Our mower goes home when raindrops bridge two metal contacts on its deck. This small part seats both contacts and insulates them from each other.

It lies in a shallow dish in the plastic shell, whose flat floor is 56 mm across and tilts 7° forward; the skin there is 3.5 mm thick. Datum: the middle of that floor. The first contact stands in the middle: a head 14 mm across on an M4 stud. The second is an M3 pan-head screw, 12.5 mm to one side. Both pass down through the shell to nuts and ring terminals, and their clamping is all that holds this part.

Keep the contacts at least 2 mm above the dish's floor, so that a remaining film of water doesn't read as rain. It sits in full sun. One per mower, 2,400 a year.

The job is to insulate and to lift, and for the contacts' heads a plain plastic disc is enough; their shanks need sealant under it as well. I mould it in ASA, which stands full sun.

It is 3 mm thick, which puts the contacts 1 mm higher than asked. At 38 mm across it covers both contacts with room to spare and leaves 9 mm of open dish floor all round for water to run past. The upper edge is rounded to 2 mm and the rim leans in slightly, which sheds drops and gives the mould its draft.

The holes are 4.3 mm for the stud and 3.3 mm for the screw. Between the 14 mm head and the screw's head, about 5.6 mm across, 12.5 − 7 − 2.8 = 2.7 mm of plastic stays open, a gap that a raindrop can bridge.

The mould is filled through a sprue in the middle. Drilling the stud's hole removes it, so no gate mark is left to trim.

A flat disc alone doesn't seal against the dish. It lifts the heads by 3 mm, but both shanks still pass through the wet floor, with 12.5 − 2 − 1.5 = 9 mm between them. Water that creeps under a dry disc can join them there and read as rain long after the last drop. So I bed it in neutral-cure silicone sealant, which doesn't attack the contacts: the whole underside gets a coat about 0.5 mm thick just before the contacts go in. Clamping presses the coat thinner and fills the joint round both shanks. Sealant that gets onto the heads, or onto the threads below the shell, is wiped off before the ring terminals go on, so that it doesn't insulate them.

The model, in CadQuery:

```python
"""Rain insert."""

import cadquery as cq

RAIN_INSERT_D = 38
RAIN_INSERT_T = 3
ELECTRODE_HOLE = 4.3
RAIN_SCREW_Y = -12.5

r = RAIN_INSERT_D / 2
result = (  # its flat underside is bedded in neutral-cure silicone sealant
    cq.Workplane("XZ")
    .polyline([(0, 0), (r, 0), (r - 0.6, RAIN_INSERT_T), (0, RAIN_INSERT_T)])
    .close()
    .revolve(360, (0, 0, 0), (0, 1, 0))
    .edges(">Z")
    .fillet(2)
    .faces(">Z")
    .workplane(origin=(0, 0, 0))
    .hole(ELECTRODE_HOLE)
    .pushPoints([(0, RAIN_SCREW_Y)])
    .hole(3.3)
)
```
